- Closes one side of a delivery robot's base. Technicians take it off first at every service, because plugs lie behind it.
- Positions: x from the middle of the robot's length, z from the floor.
- Neighbours in the same plane: end covers whose edges stand at x = ±200.4 above z = 54 and at x = ±145.4 below it. They run from z = 24 to 210.
- Frame: M4 threads at x = ±184, z = 113 and 191.
- It carries two plastic bumper ends, each held by two 2.9 mm screws from behind, at z = 40 and x = ±125 and ±137.
- A wheel turns 13 mm behind it.
- Kicks, trolleys and wet cloths.
- 400 a year.

Everything around it is flat, so the panel is one flat laser-cut sheet with no bend to go wrong. Steel DC01 of 1.21 mm takes kicks better than aluminium of that gauge, and powder coating keeps water off it.

It measures 399.2 x 186 mm, which leaves an even 0.8 mm seam to the end covers. Both lower corners are notched to x = ±144.6 and z = 54.8, so the same seam runs round the covers' lower tongues. Thanks to the notches the panel pulls straight off once its own four screws are out, and the end covers stay in place.

Those screws pass 4.5 mm holes. The bumper ends' screws pass 3.4 mm holes from behind, so they don't show. All holes are for clearance, so the sheet can be coated all over without masking. The outline's edges are brushed to a 0.3 mm break before coating, for the hands that lift it off.

The part in CadQuery (millimetres):

```python
"""Side panel."""

import cadquery as cq

SIDES = (1, -1)
CLEAR = {3: 3.4, 4: 4.5, 5: 5.5, 6: 6.6, 8: 9}  # ISO 273 medium
EDGE_BREAK = 0.3  # brushed on the flat blanks that are too large to tumble
SKIRT_Z, DECK_TOP, COVER_T = 24, 210, 1.21
COVER_SEAM_Y, SEAM = 200, 0.8
PANEL_SCREWS = [(184, 113), (184, 191)]  # along the robot from its middle, height above the floor
BUMPER_Z = 40
BUMPER_H = 28
BUMPER_END_Y = 145
BUMPER_CAP_SCREWS = (8, 20)


def holes(sheet, places, d):
    top = cq.Workplane("XY", origin=(0, 0, COVER_T))
    return sheet.copyWorkplane(top).pushPoints(places).hole(d)


def break_edges(sheet):
    """Both rims of each cut that the sheet has so far."""
    return sheet.edges("#Z").chamfer(EDGE_BREAK)


def make_side_panel(brushed=True):
    """Flat in its own xy; x runs along the robot, y is the height above the floor. It is notched round the bumpers, so it comes off by its own four screws."""
    notches = (
        cq.Workplane("XY")
        .pushPoints([(s * COVER_SEAM_Y, BUMPER_Z + BUMPER_H / 2 + SEAM - BUMPER_Z / 2) for s in SIDES])
        .rect(2 * (COVER_SEAM_Y - BUMPER_END_Y) + SEAM, BUMPER_Z)
        .extrude(COVER_T)
    )
    panel = (
        cq.Workplane("XY")
        .center(0, (SKIRT_Z + DECK_TOP) / 2)
        .rect(2 * COVER_SEAM_Y - SEAM, DECK_TOP - SKIRT_Z)
        .extrude(COVER_T)
        .cut(notches)
    )
    if brushed:
        panel = break_edges(panel)
    panel = holes(panel, [(s * y, z) for s in SIDES for y, z in PANEL_SCREWS], CLEAR[4])
    panel = holes(panel, [(s * (BUMPER_END_Y - y), BUMPER_Z) for s in SIDES for y in BUMPER_CAP_SCREWS], CLEAR[3])
    return panel


result = make_side_panel()
```
